A table's extra leaf folds in two; this panel is the half that a person lifts. It reaches from the fold to the table's edge, 400 mm away, and fills a 400 mm gap. Distances are from the fold, x from mid-gap. Four hinge barrels, 12 × 13.5 mm, enter the fold edge at x ±104 and ±144, 13.5 mm up. Pins (8 mm, left) and sleeves (10 mm, right) sit at 50 and 300 mm, 9 mm up. Below, a pivot bar's plates are centred at x ±160, 83 mm out, with screws at ±11 and ±22 mm; a strap screws on at x ±75, 318 mm out. Catch plates screw on 5.5 mm either side of 334 mm (x 180) and 312 mm (x -180). Rails, 275 mm out, lie 25 mm below the table's face, with 3 mm felt between. The edge matches a 30° bevel with a glued strip below. Someone may lean with 350 N. 1,500 a year.

Of the 25 mm above the rails, felt takes 3, so the panel is 22 mm MDF, lacquered. Leaning at the fold, 83 mm beyond the bar, gives 29 N m, or 0.9 MPa over the 400 mm width. Leaning at the table's edge, up to 125 mm beyond the rail, is worse: 44 N m, or 1.4 MPa, still far below the 18 MPa or so at which MDF breaks.

The fold edge stands back 0.3 mm from the fold line. Four 12 mm bores, 14 mm deep, take the hinge barrels, so nothing shows on the face. The fold's lower corner has a chamfer 8.7 mm wide and 5 mm high.

At the table's edge a 30° bevel rises 10 mm, the top corner is rounded to 2 mm, and a 3 mm groove locates the strip.

Pilots for bar plates and strap are 17 mm deep, which leaves 5 mm below the face; those for the catch plates are 14.5 mm. Side bores are 15 mm deep, 8 mm for pins on the left and 10 mm for sleeves on the right. The outline, bevel and pilots are routed.

The model, in OpenSCAD:

```openscad
// Front panel.

$fn = 96;

EDGE_R = 2;
PILOT_D = 2.8;
PILOT_DEPTH = 17;
SHORT_PILOT = 14.5;
TOP_W = 800;
LEAF_L = 400;
LEAF_T = 22;
BEVEL_H = 10;
BEVEL_ANGLE = 30;
STRIP_INSET = 55;
GROOVE_H = 3;
GROOVE_PLAY = 0.2;
PIN_YS = [50, 300];
PIN_Z = 9;
PIN_D = 8;
SLEEVE_D = 10;
PIN_DEPTH = 14;
PIN_BORE_DEPTH = PIN_DEPTH + 1;
// both panels are chamfered under the fold, so that the leaf clears the table's pedestal as it is folded away
FOLD_GAP = 0.6;
HEEL_H = 5;
HEEL_W = HEEL_H / tan(BEVEL_ANGLE);
// concealed barrel hinges
HINGE_XS = [-144, -104, 104, 144];
BARREL_D = 12;
BARREL_L = 13.5;
BARREL_Z = 13.5;
BAR_Y = -83;
BAR_PLATE_X = 160;
BAR_SCREWS = [for (x = [-11, 11], y = [-22, 22]) [x, y]];
STRAP_Y = -318;
STRAP_PITCH = 150;
CATCH_SCREWS = [[8, -5.5], [8, 5.5]];
LATCH_PILOT = 2;
LATCH_YS = [-334, 312];  // the catch plates' lanes, between rail and edge strip: y at the right, and y with its sign turned at the left
CATCH_X = 12;  // a catch plate's hook, from the joint
SIDES = [1, -1];
eps = 0.01;

function bevel_inset(z) = (BEVEL_H - z) / tan(BEVEL_ANGLE);

FRONT_PILOTS = concat(
    [for (s = SIDES) [s * STRAP_PITCH / 2, STRAP_Y]],
    [for (s = SIDES, p = BAR_SCREWS) [s * BAR_PLATE_X + p[0], BAR_Y + p[1]]]
);
LEAF_CATCH_PILOTS = [
    for (i = [0, 1], p = CATCH_SCREWS)
        [SIDES[i] * (LEAF_L / 2 - CATCH_X - p[0]), p[1] + SIDES[i] * LATCH_YS[i]]
];
BARRELS = [for (x = HINGE_XS) [x, BARREL_Z]];
BARREL_BORE = BARREL_L + 0.5;

module pilots(points, d, depth) {
    for (p = points)
        translate([p[0], p[1], -eps])
            cylinder(d = d, h = depth + eps);
}

// The fold lies on y = 0, the table's edge at -y.
module rear_panel() {
    groove_start = bevel_inset(0) - TOP_W / 2;
    groove_end = STRIP_INSET + GROOVE_PLAY - TOP_W / 2;

    difference() {
        rotate([90, 0, 90])
            linear_extrude(height = LEAF_L, center = true)
                polygon(concat(
                    [
                        [-FOLD_GAP / 2 - HEEL_W, 0],
                        [-FOLD_GAP / 2, HEEL_H],
                        [-FOLD_GAP / 2, LEAF_T]
                    ],
                    [
                        for (a = [90 : 360 / $fn : 180])
                            [-TOP_W / 2 + EDGE_R + EDGE_R * cos(a), LEAF_T - EDGE_R + EDGE_R * sin(a)]
                    ],
                    [
                        [-TOP_W / 2, BEVEL_H],
                        [groove_start, 0],
                        [groove_start, GROOVE_H],
                        [groove_end, GROOVE_H],
                        [groove_end, 0]
                    ]
                ));

        // barrels
        for (p = BARRELS)
            translate([p[0], -FOLD_GAP / 2 + eps, p[1]])
                rotate([90, 0, 0])
                    cylinder(d = BARREL_D, h = BARREL_BORE + eps);

        pilots(LEAF_CATCH_PILOTS, LATCH_PILOT, SHORT_PILOT);

        // pins
        for (pin = [[-1, PIN_D], [1, SLEEVE_D]], y = PIN_YS)
            translate([pin[0] * (LEAF_L / 2 + eps), -y, PIN_Z])
                rotate([0, -pin[0] * 90, 0])
                    cylinder(d = pin[1], h = PIN_BORE_DEPTH + eps);
    }
}

difference() {
    rear_panel();
    pilots(FRONT_PILOTS, PILOT_D, PILOT_DEPTH);
}
```
